Halfway along a field robot's body, the 3 mm aluminium load platform needs support between two steel side walls. The walls are 2 mm thick and stand 412 mm apart inside. Measured down from their top edges, the support's upper face lies at 0 and carries a strip of foam gasket; cables pass below 30 mm. Its share of an evenly spread payload is 470 N along its length, and three times that over bumps. It lives inside a closed body that may be damp. One per robot, 100 a year.

At 1,410 N spread over 412 mm, the bending moment is 1,410 × 412 / 8 = 73 N m. A 20 × 20 × 1.5 mm square tube takes that at about 145 MPa beside its vent hole, against a yield of 235 MPa for S235. It uses 20 of the 30 mm of depth, and its flat top gives the gasket a seat.

The tube is stock, sawn square to 412 mm and welded between the walls, so it also ties them together. Steel is needed to weld to them.

Welding shuts both ends. A 4 mm hole in the middle of the lower wall lets the heated air out; on that side it cannot leak into the gasket. The tube is powder coated with the body.

CAD program (build123d, mm):

```python
"""Cross bearer, lying along y. The origin is the tube's centre, so its upper face, level with the walls' top edges, is at z = 10."""

from build123d import *

BODY_W = 416
SHEET = 2
INSIDE_W = BODY_W - 2 * SHEET
BEARER_H = 20
BEARER_WALL = 1.5
VENT_D = 4
DOWN = (Align.CENTER, Align.CENTER, Align.MAX)


def tube_section(w, h, wall):
    with BuildSketch(Plane.XZ) as section:
        RectangleRounded(w, h, 2 * wall)
        RectangleRounded(w - 2 * wall, h - 2 * wall, wall, mode=Mode.SUBTRACT)
    return section.sketch


w = BEARER_H
h = BEARER_H
wall = BEARER_WALL

with BuildPart() as tube:
    extrude(tube_section(w, h, wall), INSIDE_W / 2, both=True)
    Cylinder(VENT_D / 2, h, align=DOWN, mode=Mode.SUBTRACT)  # vents the tube while it is welded

result = tube.part
```
